- Rear end shield of a 130 mm servo motor: carries the shaft's rear bearing, and the brake behind it.
- Three motors in each robot, so 4,500 a year.
- Datum: the rear face of the motor's frame, on the shaft's axis; plus is rearward.
- Frame: octagon 128 across flats, bore 115. Four M4 tie screws on a 125 circle at 22.5°, 112.5° and so on.
- Bearing 17 × 35 × 10 from −3 to +7. Its outer ring must float, pressed forward by a wave washer 1.7 high when fitted.
- The windings end at −5.5. Their leads pass out at 0°, and reach −4.
- Brake: face at +10, centring bore 60 and 2.5 deep, three M5 on a 90 circle at 60°, 180° and 300°. It holds 12 N m.
- Cap: four M4 on the 125 circle, midway between the tie screws.
- Brake and shaft must run true to each other.

At 4,500 a year a permanent mould pays, and A356 gives a sound casting for bearing and threads. The octagon has 2° of draft, and both sides are milled.

Three fits must share one axis. A 115 mm spigot enters the frame by 3 mm, and a 60 mm spigot stands 2 mm into the brake. Both are fine turned with 0.02 mm of play. The bearing's seat is bored 35.02, so the outer ring can slide. It is 11.7 deep: 10 for the bearing and 1.7 for the washer. A 28 mm hole lets the shaft through and leaves a ledge for the washer.

The spigot's end stays 2.5 mm clear of the windings, and 1 mm clear of their leads.

The plate is 10 mm thick. Tie screw heads are sunk 4.5 mm so that the cap can lie flat, with 5.5 mm left under them. The brake's 12 N m puts only 12 / 0.045 / 3 = 89 N on each M5.

The model, in FreeCAD:

```python
"""Motor shield. z runs rearward from the motor's mounting face, so the frame's rear face, the brief's datum, lies at z = 88."""

import math
import FreeCAD as App
import Part
from FreeCAD import Vector

UP = Vector(0, 0, 1)
DOWN = Vector(0, 0, -1)
CLEARANCE = {3: 3.4, 4: 4.5, 5: 5.5, 6: 6.6, 8: 9, 10: 11, 12: 13.5, 16: 18}
COUNTERBORE = {3: 6, 4: 8, 5: 10, 6: 11, 8: 15, 10: 18, 12: 20, 16: 33}
LEAD_IN = 0.5
CLOSE_PLAY = 0.02  # h6 in H7, for the spigots in the frame and in the brake
DRAFT = 2


def polar(radius, angle, z=0.0):
    return Vector(radius * math.cos(math.radians(angle)), radius * math.sin(math.radians(angle)), z)


def ring(z, pcd, count, first=0.0):
    return [polar(pcd / 2, first + k * 360 / count, z) for k in range(count)]


def sliding(d):
    """A bored seat in which a bearing's outer ring floats."""
    return round(d + 0.02, 2)


MOTOR_REAR_BEARING = (17, 35, 10)  # bore, outside, width
MOTOR_OCTAGON, MOTOR_OCTAGON_R, STATOR_D = 128, 12, 115
FRAME_END, SHIELD_END, SPIGOT_L = 88, 98, 3
TIE_PCD = 125
BRAKE_PILOT = 60
BRAKE_PILOT_END = 100
BRAKE_PCD = 90
WAVE_WASHER_HIGH = 1.7


def octagon(z, inset=0.0):
    """The rounded octagon at height z, drawn in by the inset."""
    radius = MOTOR_OCTAGON_R - inset
    centres = [polar((MOTOR_OCTAGON / 2 - MOTOR_OCTAGON_R) / math.cos(math.radians(22.5)), 22.5 + 45 * k, z) for k in range(8)]
    edges = []
    for k, centre in enumerate(centres):
        begin, middle, end = [centre + polar(radius, 45 * k + a) for a in (0, 22.5, 45)]
        following = centres[(k + 1) % 8] + polar(radius, 45 * (k + 1))
        edges.append(Part.Arc(begin, middle, end).toShape())
        edges.append(Part.LineSegment(end, following).toShape())
    return Part.Wire(edges)


def drill(spots, d, depth, sink=None):
    """Through holes down from their spots, with a counterbore of (diameter, depth)."""
    tools = []
    for spot in spots:
        tools.append(Part.makeCylinder(d / 2, depth + 1, spot, DOWN))
        if sink:
            tools.append(Part.makeCylinder(sink[0] / 2, sink[1], spot, DOWN))
    return tools


# Spigots in the frame and in the brake, with a lead-in on each
start = FRAME_END - SPIGOT_L
frame_r = (STATOR_D - CLOSE_PLAY) / 2
brake_r = (BRAKE_PILOT - CLOSE_PLAY) / 2
spigots = [
    Part.makeCone(frame_r - LEAD_IN, frame_r, LEAD_IN, Vector(0, 0, start), UP),
    Part.makeCylinder(frame_r, SHIELD_END - start - LEAD_IN, Vector(0, 0, start + LEAD_IN), UP),
    Part.makeCylinder(brake_r, BRAKE_PILOT_END - LEAD_IN - FRAME_END, Vector(0, 0, FRAME_END), UP),
    Part.makeCone(brake_r, brake_r - LEAD_IN, LEAD_IN, Vector(0, 0, BRAKE_PILOT_END - LEAD_IN), UP),
]

# Octagonal plate, drawn up from the frame with draft
inset = (SHIELD_END - FRAME_END) * math.tan(math.radians(DRAFT))
plate = Part.makeLoft([octagon(FRAME_END), octagon(SHIELD_END, inset)], True, True)
shield = plate.multiFuse(spigots).removeSplitter()

# Bearing seat, and the bore on through
_, outside, width = MOTOR_REAR_BEARING
seat_r = sliding(outside) / 2
mouth = Vector(0, 0, start)
tools = [
    Part.makeCone(seat_r + LEAD_IN, seat_r, LEAD_IN, mouth, UP),
    Part.makeCylinder(seat_r, width + WAVE_WASHER_HIGH, mouth, UP),
    Part.makeCylinder(28 / 2, 15 + 1, mouth, UP),
]

# Tie holes, cap threads and brake threads
tools += drill(ring(SHIELD_END, TIE_PCD, 4, 22.5), CLEARANCE[4], 10, (COUNTERBORE[4], 4.5))
tools += drill(ring(SHIELD_END, TIE_PCD, 4, 67.5), 4, 10)
tools += drill(ring(SHIELD_END, BRAKE_PCD, 3, 60), 5, 13)

result = shield.cut(tools).removeSplitter()
Part.show(result)
```
